A counterweight hangs from the short end of a 10 mm carbon boom, and its holder grips the boom from below. We need the upper half of that grip. The lower half is 95 mm long and 26 mm wide, with a half-round trough for the boom; its flat face lies 0.4 mm below the boom's axis. It has four M4 holes, 40 mm either side of its middle and 9 mm either side of the axis, with lock nuts 5 mm high seated 8 mm below the axis. About 0.4 kg hangs from it. The boom tilts up to 22 degrees and jolts at every landing, indoors, and the holder must neither slide nor turn. Three a year, no moulds.

For three pieces a year this is a print. PETG suits it because the screws load it all the time. It is printed on end, so that the trough stands upright and comes out round without support inside it.

The cap matches the lower half at 95 x 26 mm. Its flat face stays 0.4 mm above the axis, which leaves a 0.8 mm gap, so the screws squeeze the tube before the halves can meet. The screw holes keep 1.75 mm of wall both to the trough and to the outer side.

The heads sit 6 mm above the axis. That leaves 5.6 mm of plastic under them and a grip of 14 mm, so an M4x20 screw passes right through the lock nut. Each head has its own recess, open to the side, and the full 9.6 mm height remains between them to keep the long cap stiff. The long top edges have 1 mm chamfers.

The part in FreeCAD (millimetres):

```python
"""Holder cap."""

import math
import FreeCAD as App
import Part
from FreeCAD import Vector

TUBE_D = 10
LEAD_IN = 0.5
M4_HOLE = 4.5
CLAMP_W = 26
CLAMP_GAP = 0.8
CAP_H = 12
BLOCK_EDGE = 1
CLAMP_SCREW_Y = 9
CLAMP_HEAD_Z = 6
M4_HEAD_ROOM = 8.2
HOLDER_L = 95
HOLDER_Z = (-16, 10)
HOLDER_SCREW_X = 40


def block(x, y, z):
    """A box between two values on each axis."""
    return Part.makeBox(abs(x[1] - x[0]), abs(y[1] - y[0]), abs(z[1] - z[0]), Vector(min(x), min(y), min(z)))


def both(size):
    return -size / 2, size / 2


def clamp_screws(x):
    return [(sx * x, sy * CLAMP_SCREW_Y) for sx in (-1, 1) for sy in (-1, 1)]


def clamp_head_seats(pitch):
    """Screw holes of a clamp's cap, and a recess for each head."""
    seats = []
    for x, y in clamp_screws(pitch):
        seats.append(Part.makeCylinder(M4_HOLE / 2, CLAMP_HEAD_Z, Vector(x, y, 0)))
        along = (x - M4_HEAD_ROOM / 2, x + M4_HEAD_ROOM / 2)
        seats.append(block(along, (y - math.copysign(M4_HEAD_ROOM / 2, y), 2 * y), (CLAMP_HEAD_Z, CAP_H)))
    return seats


part = block(both(HOLDER_L), both(CLAMP_W), (CLAMP_GAP / 2, HOLDER_Z[1]))
top_edges = [
    e for e in part.Edges
    if abs(e.CenterOfMass.z - HOLDER_Z[1]) < 1e-6 and abs(e.CenterOfMass.x) < 1e-6
]
part = part.makeChamfer(BLOCK_EDGE, top_edges)

tube = [
    Part.makeCylinder(TUBE_D / 2, HOLDER_L),
    Part.makeCone(TUBE_D / 2 + LEAD_IN, TUBE_D / 2, LEAD_IN),
]
for tool in tube:
    tool.rotate(Vector(0, 0, 0), Vector(0, 1, 0), 90)
    tool.translate(Vector(-HOLDER_L / 2, 0, 0))
    part = part.cut(tool)

for seat in clamp_head_seats(HOLDER_SCREW_X):
    part = part.cut(seat)

result = part.removeSplitter()
Part.show(result)
```
